The head of a dredging robot swings on two pins, one at each lift arm. This part gives an arm its bearing.

- The arm is aluminium plate, 8 thick, with a hole of 40.2; its middle plane is the datum.
- Chassis lugs stand 20 to either side of that plane.
- Two flanged bronze bushes are pressed in from the ends: 24 outside, 16 long, with a flange 1.5 thick and 32 across. The pin is 20.
- With the lift cylinders at full pull, the pin bears on each arm with about 9 kN.
- Both arms are welded to the head before the pins go in, and the two bores must then be in line.
- It works under water, in grit, and turns through 33 degrees. 80 a year.

If the pin bore on the 8 mm arm alone, 9 kN would press with 56 MPa, and the head could rock. Spread over two bushes, 9,000 / (20 × 32) is 14 MPa. So a long hub is welded into the plate.

It is 36 long. With the two flanges it fills 39 of the 40 between the lugs, which leaves 0.5 a side. It is turned from 6061-T6 bar, 40 across, and fits the arm's hole with 0.2 of play for welding. The wall round the bushes is 8 thick, like the arm.

Welding shrinks and tilts a bore, so this one is turned to 23 only. When the head is finished, both hubs are reamed through in line to 24, and then take the bushes with a press fit. The turned chamfer is 1 deep, so half of it is left after reaming to lead the bushes in.

The model, in build123d:

```python
"""Arm boss, drawn with its bore reamed to 24; it is turned to 23. z runs along the bore from one end, and the arm's middle plane lies at z = 18."""

from collections import namedtuple
from build123d import *

X = (1, 0, 0)
Y = (0, 1, 0)
Z = (0, 0, 1)
NZ = (0, 0, -1)


def at(point, z=Z, x=None):
    """The place that puts a piece's origin on point and its z axis along z."""
    return Plane(origin=point, x_dir=x or (Y if abs(Vector(z).normalized().X) > 0.9 else Vector(X) - Vector(z).normalized() * Vector(z).normalized().X), z_dir=z).location


def stepped(z, *steps, bore=False, edge=0.5):
    """Turned profile [(diameter, z)] of steps (diameter, length) or (from, to, length), with its outer edges chamfered. Grooves stay square."""
    steps, way, points = [(s[0], s[-2], s[-1]) for s in steps], -1 if bore else 1, []
    groove = [not bore and 0 < k < len(steps) - 1 and steps[k - 1][1] > s[0] and s[1] < steps[k + 1][0] for k, s in enumerate(steps)]
    for k, (d0, d1, length) in enumerate(steps):
        first = d0 == d1 > 0 and (k == 0 or way * (d0 - steps[k - 1][1]) > 2 * edge and not groove[k - 1])
        last = d0 == d1 > 0 and (k == len(steps) - 1 or way * (d1 - steps[k + 1][0]) > 2 * edge and not groove[k + 1])
        points += [(d0 - way * 2 * edge, z), (d0, z + edge)] if first else [(d0, z)]
        z += length
        points += [(d1, z - edge), (d1 - way * 2 * edge, z)] if last else [(d1, z)]
    return [p for k, p in enumerate(points) if k == 0 or p != points[k - 1]]


def half_section(outside, bore=None):
    """The face that a turned piece is revolved from."""
    bore = bore or [(0, outside[0][1]), (0, outside[-1][1])]
    while len(bore) > 2 and bore[-1][0] == bore[-2][0] == 0 and bore[-3][0] == 0:
        bore = bore[:-2] + bore[-1:]
    return Face(Wire.make_polygon([(d / 2, 0, z) for d, z in outside + bore[::-1]]))


Bore = namedtuple("Bore", "at along d depth tap pitch tap_depth ream sink", defaults=(0, 0, 0, 0, 0))


def reamed(points, along, d, depth):
    return [Bore(p, along, d - 0.3, depth, ream=d) for p in points]


def drill(holes):
    """Takes the holes out of the part that is being built, each with the drill's point."""
    tools = []
    for h in holes:
        d = h.ream or h.d
        mouth = [(h.tap, -2), (h.tap, h.tap_depth), (d, h.tap_depth)] if h.tap else [(h.sink, -2), (h.sink, 0), (d, (h.sink - d) / 2)] if h.sink else [(d, -2)]
        tools.append(at(h.at, h.along) * Solid.revolve(half_section(mouth + [(d, h.depth)], [(0, -2), (0, h.depth + 0.3 * h.d)]), 360, Axis.Z))
    for tool in tools:
        add(tool, mode=Mode.SUBTRACT)


BOSS_D = 40
BOSS_LENGTH = 36
BUSH_D = 24
arm_boss_outside = stepped(0, (BOSS_D, BOSS_LENGTH))
arm_boss_bore = stepped(0, (BUSH_D - 1, BOSS_LENGTH), bore=True, edge=1)
arm_boss_holes = reamed([(0, 0, BOSS_LENGTH)], NZ, BUSH_D, BOSS_LENGTH + 2)  # both bosses are reamed in line when the head is welded

with BuildPart() as p:
    revolve(half_section(arm_boss_outside, arm_boss_bore), Axis.Z)
    drill(arm_boss_holes)

result = p.part
```
